Please design the housing that joins a frameless motor to its reducer in a robot joint. Datum is the face that the reducer's flange sits on; depths run backwards from it.

The reducer has a 147 mm flange with twelve M5 screws on a 132 mm circle, and a 115 mm body that reaches 32.5 mm back. The same screws go on into an aluminium casting with a 121 mm bore, which your part enters. The joint's 390 N m peak passes through this stack.

The stator is 100 mm across and is bonded in from behind. Its iron must lie between 40.5 and 62.5 mm deep; the windings stand 4 mm out at each end, up to 93 mm across. An end shield with a 100 mm spigot, 2 mm long, closes the back at 72.5 mm, with four M2.5 screws on a 110.5 mm circle. The motor gives 3.5 N m and its heat must reach the casting. 24 a year.

Reducer, stator and shield must share one axis, so I turn the part from 6061-T6 tube; the bolt circles are drilled on the mill. Aluminium also leads the stator's heat into the casting.

The flange is 147 mm across and 6 mm thick, clamped between reducer and casting. At 390 N m the screw circle sees 390 / 0.066 = 5.9 kN, about 490 N a screw, which friction carries. The twelve holes are 5.5 mm.

The outside is 0.12 mm under the casting's 121 mm bore, so it slides in but still centres. In front, a 115 mm bore 33.5 mm deep centres the reducer and leaves 1 mm behind it. From the back, a 100 mm bore takes the stator and then the shield's spigot. It ends in a 1 mm step at 40.5 mm, which sets the iron's depth without a gauge. The wall round the stator is 10.4 mm, enough for the M2.5 threads in its end.

CAD program (build123d, mm):

```python
"""Main can."""

import math
from collections import namedtuple
from build123d import *

Unit = namedtuple("Unit", "od ft pcd n m body depth outz bore shaft outd opcd on om ind ipcd im inz")
SIZE_32 = Unit(147, 11, 132, 12, 5, 115, 32.5, 25, 36, 44, 97, 72, 12, 5, 54, 45, 4, 39.5)
SIZE_14 = Unit(72, 7, 64, 8, 3, 52, 18, 24, 12, 16, 40, 31.5, 4, 5, 26, 20.5, 2.5, 23)  # its output is the ISO 9409-1-31.5-4-M5 flange
Tail = namedtuple("Tail", "d bore collar flat race brake brake_h brake_pcd m encoder encoder_pcd groove clip clip_form sleeve")
TAIL_35 = Tail(35, 30, 37.6, 1.2, 47, 80, 18, 72, 3, 62, 55, 33, 1.5, (5.6, 3.9, 2.5, 5, 5), (28, 26))  # bearing 6807, circlip DIN 471
TAIL_14 = Tail(14, 11, 15.8, 0.5, None, 44, 13, 39, 2.5, 34, 28.5, 13.4, 1, (3.5, 2.1, 1.7, 3.4, 3.3), (10, 9))  # it runs in the reducer's bearings
Drive = namedtuple("Drive", "unit can flange stator stack gap hub grip tail")
MAIN = Drive(SIZE_32, 121, 6, 100, 22, 75, 62, 25, TAIL_35)
WRIST = Drive(SIZE_14, 56, 3, 50, 8, 35, 26, 16, TAIL_14)
SHIELD_T = 8
PILOT = 1.5
WRIST_WEB, WEB_BORE, LEAD_NOTCH, WRIST_LUG = (-44, -52.5), 22, (6, 21, -39), (25, -42)  # notch: width, inner radius, end; lug: radius, angle
METRIC = {2.5: (0.45, 2.9, 4.5, 2), 3: (0.5, 3.4, 5.5, 2.5), 4: (0.7, 4.5, 7, 3), 5: (0.8, 5.5, 8.5, 4), 6: (1, 6.6, 10, 5),
          8: (1.25, 9, 13, 6), 10: (1.5, 11, 16, 8), 12: (1, 13, 18, 10), 16: (2, 17.5, 24, 14)}
SLIDE_PLAY = 0.12
DOWN = (Align.CENTER, Align.CENTER, Align.MAX)
X = Vector(1, 0, 0)
Z = Vector(0, 0, 1)


def sin(a):
    return math.sin(math.radians(a))


def cos(a):
    return math.cos(math.radians(a))


def turn(point, a):
    return point[0] * cos(a) - point[1] * sin(a), point[0] * sin(a) + point[1] * cos(a)


def ring(d, n, start=None):
    """A bolt circle; it starts half a step off the x axis unless told otherwise."""
    return [turn((d / 2, 0), (180 / n if start is None else start) + k * 360 / n) for k in range(n)]


def above(z):
    return Plane.XY.offset(z)


def below(z):
    return Plane((0, 0, z), X, -Z)


def bore(face, d, depth, at=((0, 0),), lead=0):
    """Holes into a face, with a lead-in chamfer if asked."""
    with Locations(face), Locations(*at):
        Cylinder(d / 2, depth, align=DOWN, mode=Mode.SUBTRACT)
        if lead:
            Cone(d / 2, d / 2 + lead, lead, align=DOWN, mode=Mode.SUBTRACT)


def clear(face, m, depth, at):
    bore(face, METRIC[m][1], depth, at)


def tap(face, m, depth, at, blind=True):
    bore(face, m, depth, at)
    if blind:
        bore(face, m - METRIC[m][0], depth + 3 * METRIC[m][0], at)


def spun(profile, at=Plane.XY, mode=Mode.ADD):
    """Revolves (radius, height) points about the plane's normal."""
    with BuildSketch(Plane(at.origin, at.x_dir, -at.y_dir), mode=Mode.PRIVATE) as half:
        Polygon(*profile, align=None)
    revolve(half.sketch, Axis(at.origin, at.z_dir), mode=mode)


def egg(a, b, inset=0, waist=None):
    """Two circles (x, radius) joined by tangents, or by hollow arcs of radius waist."""
    (xa, ra), (xb, rb) = a, b
    d = xb - xa
    if waist:
        along = (d * d + (waist + ra) ** 2 - (waist + rb) ** 2) / (2 * d)
        ta, tb = math.degrees(math.acos(along / (waist + ra))), math.degrees(math.acos((along - d) / (waist + rb)))
    else:
        ta = tb = math.degrees(math.acos((ra - rb) / d))
    ra, rb = ra - inset, rb - inset
    pa, pb = [(xa + ra * cos(ta), s * ra * sin(ta)) for s in (1, -1)], [(xb + rb * cos(tb), s * rb * sin(tb)) for s in (1, -1)]
    with BuildSketch(mode=Mode.PRIVATE) as shape:
        with BuildLine():
            ThreePointArc(pa[0], (xa - ra, 0), pa[1])
            ThreePointArc(pb[1], (xb + rb, 0), pb[0])
            for p, q in ((pa[1], pb[1]), (pb[0], pa[0])):
                RadiusArc(p, q, waist + inset) if waist else Line(p, q)
        make_face()
    return shape.sketch


def slit(r, wide, long=10):
    """The path of an end mill that comes in along x, as far as radius r."""
    return egg((r + wide / 2, wide / 2), (r + wide / 2 + long, wide / 2))


def hub_end(d):
    return -d.unit.inz - d.grip


def can_end(d):
    return WRIST_WEB[1] if d is WRIST else hub_end(d) - 8


def back_wall(d):
    """The outer face of the shield, or of the wrist can's web."""
    return can_end(d) - (0 if d is WRIST else SHIELD_T)


def brake_seat(d):
    return back_wall(d) + PILOT


def brake_recess(d, z):
    r = d.tail.brake / 2
    return [(r + 0.3, z), (r, z + 0.3), (r, z + PILOT)]


def can_profile(d):
    """The stator goes in from behind; in the wrist's can, whose web carries the brake, from the front."""
    u, r, iron, z0 = d.unit, (d.can - SLIDE_PLAY) / 2, d.stator / 2, hub_end(d) + 2
    if d is WRIST:
        inside = [*brake_recess(d, can_end(d)), (WEB_BORE / 2, brake_seat(d)), (WEB_BORE / 2, WRIST_WEB[0]), (iron - 1, WRIST_WEB[0]),
                  (iron - 1, z0), (iron, z0), (iron, -u.depth - 1.3), (iron + 0.3, -u.depth - 1)]
    else:
        inside = [(iron + 0.3, can_end(d)), (iron, can_end(d) + 0.3), (iron, z0 + d.stack), (iron - 1, z0 + d.stack), (iron - 1, -u.depth - 1)]
    return [(u.body / 2 + 0.5, 0), (u.od / 2, 0), (u.od / 2, -d.flange), (r, -d.flange), (r, can_end(d) + 0.5), (r - 0.5, can_end(d)),
            *inside, (u.body / 2, -u.depth - 1), (u.body / 2, -0.5)]


def shield_screws(d):
    return ring((d.can + d.stator) / 2, 4)


def lead_radius(d):
    return d.stator / 2 - 5.5


def lug_at(d):
    """The earth screw, as seen from behind."""
    return turn((WRIST_LUG[0], 0), WRIST_LUG[1]) if d is WRIST else (0, lead_radius(d))


d = MAIN

with BuildPart() as cup:
    spun(can_profile(d))
    clear(above(0), d.unit.m, d.flange, ring(d.unit.pcd, d.unit.n))
    if d is WRIST:  # the leads lie in the notch while the can slides into the wrist
        wide, r, z = LEAD_NOTCH
        extrude(above(z) * slit(r, wide), z - can_end(d), dir=-Z, mode=Mode.SUBTRACT)
        tap(below(brake_seat(d)), d.tail.m, WRIST_WEB[0] - brake_seat(d), ring(d.tail.brake_pcd, 3), blind=False)
        tap(below(can_end(d)), 3, 6, [lug_at(d)])
    else:
        tap(below(can_end(d)), 2.5, 5, shield_screws(d))

result = cup.part
```
